Shaft of a 1.5 kW servo motor; 20,000 a year. All stations are in mm behind the mounting face, negative in front.

- Output: pulley or coupling on 24 h6, from −55 to −5; key 8 × 7 × 36, starting 5 from the tip; M8 screw in the tip, 20 deep.
- Front bearing: 30 bore, 44.6 across its inner ring, from 4 to 23, held both ways.
- Rotor pack with end rings: 32 bore, from 26.5 to 98.5, possibly 2 longer; key 10 × 8 × 63, middle at 62.5. It goes on from the rear.
- Rear bearing: 20 bore, from 102 to 116, pushed forward by a spring.
- Encoder coupling: a slot 2.97 wide, 2.5 deep, in a slider 14 across; driving shoulder at 118.7.
- Loads: 980 N across the tip, turning; 490 N along the axis either way; 21.5 N m peak.

Belt pull bends the shaft at every turn, so the steps near the output decide it. The relief behind the 24 mm end has a root of 23.39 mm: 980 N × 50 mm gives 39 MPa there, and peak torque adds 9 MPa of shear. Plain C45, turned from bar, carries that with ample room for notch effects.

A 38 mm collar from 23 to 26.5 parts the front bearing from the rotor pack, and the diameters fall away from it both ways. Each piece thus passes freely to its own seat. In front of the bearing a circlip groove, 28.6 mm across, holds it the other way.

The pack's seat is 32.04 mm, for a press fit, and runs on to 100.5 for a long pack. A 26 mm step stops the rear bearing. Seats are ground, with a 0.3 mm relief at each shoulder. Keyways are cut 0.03 mm tight, so reversing torque can't work the keys loose. The end is milled to a 3 mm tang.

The part in OpenSCAD (millimetres):

```openscad
// Shaft.

$fn = 96;
eps = 0.01;

LEAD_IN = 0.5;  // chamfer of seats, collar and steps
DRILL_POINT = 140;
SHEET = 0.5;
SHEETS = 132;  // with their coating; the die counts the sheets to a height, which holds within one sheet
STACK_FRONT = 29.5;
STACK_REAR = STACK_FRONT + SHEET * SHEETS;
CORE_BORE = 32;
CORE_FIT = 0.04;
RING_T = 3;
PACK_ALLOWANCE = 2;  // the core's seat runs on behind the rear ring, for a high pack
CORE_KEY = [10, 8, 63];
CORE_KEYWAY = 5;
SHAFT_D = 23.99;
SHAFT_OUT = 55;
SHAFT_USABLE = 50;
KEY = [8, 7, 36];
KEYWAY = 4;
KEY_FROM_TIP = 5;
KEY_FIT = 0.03;  // both keyways are P9
END_THREAD = 8;
END_PITCH = 1.25;
END_TAP_DRILL = 6.8;
END_DEPTH = 20;
SEAL_LAND_D = 29.8;
COLLAR_D = 38;
REAR_STEP_D = 26;
STUB_D = 14;
RELIEF_W = 1.2;
RELIEF_DEPTH = 0.3;
JOURNAL_FIT = 0.01;
FRONT_BEARING = [30, 72, 19];  // 21,000 h at 2000 rpm with both rated shaft loads at once
FRONT_BEARING_Z = 4;
REAR_BEARING = [20, 47, 14];
REAR_BEARING_Z = 102;
CLIP_GROOVE = 28.6;  // DIN 471
CLIP_SLOT = 1.6;
TANG_T = 3;
TANG_L = 2.4;
STUB_END = 118.7;

FRONT_BEARING_END = FRONT_BEARING_Z + FRONT_BEARING[2];
REAR_BEARING_END = REAR_BEARING_Z + REAR_BEARING[2];
COLLAR_REAR = STACK_FRONT - RING_T;
CORE_SEAT_REAR = STACK_REAR + RING_T + PACK_ALLOWANCE;
KEY_Z = KEY_FROM_TIP + KEY[2] / 2 - SHAFT_OUT;
STACK_MIDDLE = (STACK_FRONT + STACK_REAR) / 2;
SHAFT_STEP = SHAFT_USABLE - SHAFT_OUT;
FRONT_SEAT_D = FRONT_BEARING[0] + JOURNAL_FIT;
CORE_SEAT_D = CORE_BORE + CORE_FIT;
REAR_SEAT_D = REAR_BEARING[0] + JOURNAL_FIT;

// diameter, from z, to z
SHAFT_GROOVES = [
    [SHAFT_D - 2 * RELIEF_DEPTH, SHAFT_STEP - RELIEF_W, SHAFT_STEP],
    [FRONT_SEAT_D - 2 * RELIEF_DEPTH, FRONT_BEARING_END - RELIEF_W, FRONT_BEARING_END],
    [CORE_SEAT_D - 2 * RELIEF_DEPTH, COLLAR_REAR, COLLAR_REAR + RELIEF_W],
    [REAR_SEAT_D - 2 * RELIEF_DEPTH, REAR_BEARING_Z, REAR_BEARING_Z + RELIEF_W],
    [CLIP_GROOVE, FRONT_BEARING_Z - CLIP_SLOT, FRONT_BEARING_Z]
];

// Half the section, from the tip to the coupling end.
module shaft_profile() {
    end = SHAFT_D / 2;
    land = SEAL_LAND_D / 2;
    front = FRONT_SEAT_D / 2;
    collar = COLLAR_D / 2;
    seat = CORE_SEAT_D / 2;
    shoulder = REAR_STEP_D / 2;
    rear = REAR_SEAT_D / 2;
    stub = STUB_D / 2;
    tail = STUB_END + TANG_L;
    c = LEAD_IN;
    polygon([
        [0, -SHAFT_OUT],
        [end - 1, -SHAFT_OUT], [end, 1 - SHAFT_OUT], [end, SHAFT_STEP],
        [land - c, SHAFT_STEP], [land, SHAFT_STEP + c], [land, FRONT_BEARING_Z - 1.4],
        [front, FRONT_BEARING_Z - 0.4], [front, FRONT_BEARING_END],
        [collar - c, FRONT_BEARING_END], [collar, FRONT_BEARING_END + c],
        [collar, COLLAR_REAR - c], [collar - c, COLLAR_REAR],
        [seat, COLLAR_REAR], [seat, CORE_SEAT_REAR - c], [seat - c, CORE_SEAT_REAR],
        [shoulder, CORE_SEAT_REAR], [shoulder, REAR_BEARING_Z - c], [shoulder - c, REAR_BEARING_Z],
        [rear, REAR_BEARING_Z], [rear, REAR_BEARING_END - c], [rear - c, REAR_BEARING_END],
        [stub, REAR_BEARING_END], [stub, tail - c], [stub - c, tail],
        [0, tail]
    ]);
}

module grooves(list) {
    for (g = list)
        polygon([[g[0] / 2, g[1]], [g[0], g[1]], [g[0], g[2]], [g[0] / 2, g[2]]]);
}

// Opens at z = 0 and runs up.
module tapped_hole(thread, drill, pitch, depth) {
    drilled = depth + 2 * pitch;
    rotate_extrude()
        polygon([
            [0, -eps], [thread / 2, -eps], [thread / 2, depth],
            [drill / 2, depth], [drill / 2, drilled],
            [0, drilled + drill / 2 * tan(90 - DRILL_POINT / 2)]
        ]);
}

// Slot along z, cut from its floor towards +y.
module keyway(key, floor_y, z) {
    width = key[0] - KEY_FIT;
    translate([0, floor_y, z])
        rotate([-90, 0, 0])
            linear_extrude(height = key[0])
                hull()
                    for (side = [-1, 1])
                        translate([0, side * (key[2] - width) / 2])
                            circle(d = width);
}

difference() {
    rotate_extrude()
        difference() {
            shaft_profile();
            grooves(SHAFT_GROOVES);
        }

    translate([0, 0, -SHAFT_OUT])
        tapped_hole(END_THREAD, END_TAP_DRILL, END_PITCH, END_DEPTH);

    keyway(KEY, SHAFT_D / 2 - KEYWAY, KEY_Z);
    keyway(CORE_KEY, CORE_BORE / 2 - CORE_KEYWAY, STACK_MIDDLE);

    // flats of the tang
    for (side = [0, 1])
        mirror([0, side, 0])
            translate([-STUB_D, TANG_T / 2, STUB_END])
                cube([2 * STUB_D, STUB_D, TANG_L + eps]);
}
```
